- Closes the rear of a robot arm's joint. Datum: where the housing's barrel axis meets that of its side branch.
- The barrel is 116 mm across. Its open rim slopes at 20°, crosses the axis 35 mm above the datum and rises toward the branch.
- A foam seal, 2 mm thick, lies on the rim and works at 1.4 mm.
- Three lugs inside the rim have M3 threads, 49 mm from the axis: one toward the branch, 51.3 mm up, and two at 125° either side of it, 23.3 mm up. Each thread is 6.5 mm deep and opens in a level spot face 6.5 mm across.
- Inside are a board of 86 mm diameter and wiring up to 55 mm above the datum.
- Nothing may stand higher than 75 mm.
- People touch and wipe it. It must come off with one hexagon key.
- 120 a year.

A domed shell with a slanted rim and deep screw wells would need a complicated mould, and 120 a year doesn't carry one. It is printed in PA12, smoothed and painted.

- **Shell.** The wall is 2.5 mm. The top is 67 mm up, which leaves about 9 mm over the wiring. The sides lean in slightly and meet the top in a 14 mm radius, so there is no hard edge for a hand.
- **Feet, 6 mm.** They stand on the lugs and stop the rim 1.4 mm from the housing. The screws then can't crush the seal or bend the rim.
- **Screws.** The two low lugs are deep inside. Notches 7.5 mm wide, open to the side, bring the heads down, so M3 x 35 screws reach; the high lug needs only 12 mm. One key fits all three.
- **Rim.** At the seal, a bead stands at least 1 mm proud of the barrel, and 3.5 mm toward the branch. It overhangs the seal's edge and stiffens the opening.

The model, in build123d:

```python
"""Large cap."""

import math
from types import SimpleNamespace as Sizes
from build123d import *

GASKET_GAP = 1.4
CAP_FOOT = 6
CAP_SPOT = 6.5
SPOT_DEPTH = 1.5
CAP_WALL = 2.5
LARGE = Sizes(
    name="Large", d=116, branch=114, wall=4.5, blend=10, low=63, reach=74.5, cap_at=35, cap_slope=20, cap_top=67, cap_edge=14, cap_lean=6, cap_nose=62,
    lug_r=49, lug_d=10, lug_spot=CAP_SPOT, cap_screws=((0, 12), (125, 35), (235, 35)), cap_notch=7.5, cap_rib=0,
    play=0.1, spigot=102, spigot_l=12, spigot_bore=86, groove=112, band=117, radial_m=4, radial_l=12, radial_at=(20, 60, 100, 140, 220, 260, 300, 340),
    gear=25, m=4, ring_d=110, outer_pcd=102, outer_n=8, outer_l=35, spline_d=85, inner_pcd=77, inner_n=12, inner_l=25, pitch_d=63.5,
    plate=(-4, 1), spline=(1, 11), spline_pilot=(69, 2), inner=(11, 25), outer=(8, 26), brim=(26, 29), seat=(34, 47), pilot=2,
    case_d=82, case_boss=(50, 25), case_end=70, shield_at=68, shield_top=77, shield_m=3, shield_l=14, shield_pcd=76, shield_turn=0,
    motor=70, stack=(44, 62), winding=5, air_d=52, rotor_bore=40, motor_nm=1.25,
    bearing=(30, 42, 7), front_at=26.5, snap=Sizes(groove=43.2, t=1.5, b=2.3), rear_at=66, washer=Sizes(d=41.6, bore=35, t=0.5, high=2, newtons=75, fits=6004),
    shaft_bore=22, tight=0.045, tube=(21, 17), tube_bearing=(20, 27, 4), seal=(25, 32, 4), seal_boss=38,
    hub=Sizes(d=40, sleeve=32, flats=30, foot=82.5, top=100.5, plate=1), clutch=Sizes(d=39, bore=32.5, t=0.6, high=2, newtons=130), circlip=Sizes(groove=30.3, t=1.5, lug=5.2, b=3.6, hole=2.5),
    motor_ring=(40, 78, 82), output_ring=(34, 101, 104), solenoid=(27, 12, 11), stud=6, pin=4, star=(29, 24, 89, 92), lead=Sizes(r=30, angle=-12, hole=7, core=2.2), coder_plug_r=32,
    standoff_r=37, standoff_m=3, board_at=107, board_d=86, board_hole=12,
    core=1.8, plug_z=3.7, tube_plug=(-28, 0, 0), branch_plug=(26.5, -58), motor_plug=(28, 13),
    rated=67, peak=150, brake_nm=1.6, grams=Sizes(outer=500, inner=220, spline=190, flex=130, wave=130, stack=161, windings=110, rotor=112))
CLEAR = {2: 2.4, 2.5: 2.9, 3: 3.4, 4: 4.5, 5: 5.5, 6: 6.6, 8: 9, 10: 11}
HEAD = {2: 3.8, 2.5: 4.5, 3: 5.5, 4: 7, 5: 8.5, 6: 10, 8: 13}
CUT = Mode.SUBTRACT


def polar(r, angle):
    return r * math.cos(math.radians(angle)), r * math.sin(math.radians(angle))


def outline(points):
    """A face from its corners; a third number is that corner's radius or, if negative, its chamfer."""
    with BuildSketch() as sketch:
        Polygon(*[p[:2] for p in points], align=None)
        for x, y, size in [p for p in points if len(p) > 2]:
            corner = sketch.vertices().sort_by_distance((x, y, 0))[0]
            fillet(corner, size) if size > 0 else chamfer(corner, -size)
    return sketch.sketch


def turned(profile, mode=Mode.ADD, at=Pos()):
    """Revolves an outline of (diameter, z) corners about the z of at."""
    plane = Plane(at)
    revolve(at * (Plane.XZ * outline([(d / 2, *rest) for d, *rest in profile])), Axis(plane.origin, plane.z_dir), mode=mode)


def prism(face, z0, z1, mode=Mode.ADD, at=Pos()):
    """Extrudes a face, or an outline's corners, between two levels of at."""
    face = outline(face) if isinstance(face, list) else face
    extrude(at * Pos(0, 0, z0) * face, z1 - z0, dir=Plane(at).z_dir, mode=mode)


def rod(d, z0, z1, mode=Mode.ADD, at=(Pos(),)):
    with Locations(*[place * Pos(0, 0, (z0 + z1) / 2) for place in at]):
        Cylinder(d / 2, abs(z1 - z0), mode=mode)


def block(xs, ys, zs, mode=Mode.ADD, at=(Pos(),), r=0):
    (x0, x1), (y0, y1) = sorted(xs), sorted(ys)
    face = outline([(x, y, r) if r else (x, y) for x, y in ((x0, y0), (x1, y0), (x1, y1), (x0, y1))])
    for place in at:
        prism(face, *sorted(zs), mode, place)


def both(size):
    return -size / 2, size / 2


def bored(places, profile):
    """One hole at each place: profile is (diameter, depth) from the mouth down to the axis."""
    with BuildPart() as tool:
        turned([(0, -profile[0][1]), *[(d, -depth) for d, depth in profile]])
    with Locations(*places):
        add(tool.part, mode=CUT)


def counterbored(places, m, seat, depth, above=0.5):
    bored(places, [(HEAD[m] + 1, -above), (HEAD[m] + 1, seat), (CLEAR[m], seat), (CLEAR[m], depth), (0, depth)])


def cap_plane(j, lift=0):
    """The slanted face that the cap sits on; it rises toward the branch."""
    return Plane(Pos(0, 0, j.cap_at) * Rot(0, -j.cap_slope, 0) * Pos(0, 0, lift))


def cap_lugs(j):
    """For each cap screw: its place on the slanted face, and its length."""
    spots = [(polar(j.lug_r, angle), length) for angle, length in j.cap_screws]
    return [(Pos(x, y, j.cap_at + x * math.tan(math.radians(j.cap_slope))), length) for (x, y), length in spots]


def cap_spots(j):
    """The level spot faces that the cap's feet stand on."""
    return [at * Pos(0, 0, -SPOT_DEPTH) for at, _ in cap_lugs(j)]


def cap_seats(j):
    return [(at * Pos(0, 0, length - 7), length) for at, length in cap_lugs(j)]


def cap_rim(j, r, nose=0):
    """The barrel's section in the slanted face, drawn out to a rounded nose toward the branch."""
    stretch = 1 / math.cos(math.radians(j.cap_slope))
    with BuildSketch() as rim:
        with BuildLine():
            points = [polar(r + max(nose - r, 0) * max(math.cos(math.radians(a)), 0) ** 8, a) for a in range(0, 360, 10)]
            Spline(*[(x * stretch, y) for x, y in points], periodic=True)
        make_face()
    return rim.sketch


j = LARGE

side, low, crown = j.d + 1, j.cap_at - j.d / 3, 1.2
outward = [at * Rot(0, 0, angle) for (at, _), (angle, _) in zip(cap_seats(j), j.cap_screws) if angle]  # the screw in the nose has no notch
with BuildPart() as room:
    turned([(0, low), (side - 2 * CAP_WALL, low), (side - 2 * CAP_WALL - j.cap_lean, j.cap_top - crown - CAP_WALL, j.cap_edge - CAP_WALL), (0, j.cap_top - CAP_WALL)])
    rod(9, -9, j.cap_top, CUT, [at for at, _ in cap_lugs(j)])
    wide = j.cap_notch + 4  # the wall round each screw's notch
    block((-wide / 2, 3 * wide), both(wide), (-CAP_WALL, j.cap_top), CUT, outward, wide / 2 - 0.1)
    rod(j.case_d + 0.8, low, j.shield_top - j.low + 1)
with BuildPart() as cap:
    turned([(0, low), (side, low), (side - j.cap_lean, j.cap_top - crown, j.cap_edge), (j.d / 2, j.cap_top), (0, j.cap_top)])
    if j.cap_rib:  # 0 here: this cap has no rib
        foot, head = Vector(-side / 2, 0, low), Vector((j.cap_lean - side) / 2, 0, j.cap_top - crown)
        rod(j.cap_rib, 0, (head - foot).length - j.cap_edge, at=[Plane(foot + (j.cap_rib / 2 - 0.8, 0, 0), z_dir=head - foot).location])
    split(bisect_by=cap_plane(j, GASKET_GAP + 1), keep=Keep.TOP)
    prism(cap_rim(j, j.d / 2 + 1.3, j.cap_nose), 0, 3, at=cap_plane(j, GASKET_GAP).location)  # the bead round its rim
    add(room.part, mode=CUT)
    rod(CAP_FOOT, 0, 5.5, at=cap_spots(j))
    block((-j.cap_notch / 2, 3 * j.cap_notch), both(j.cap_notch), (0, j.cap_top), CUT, outward, j.cap_notch / 2 - 0.1)
    for seat, length in cap_seats(j):
        counterbored([seat], 3, 0, length, 30)

result = cap.part
```
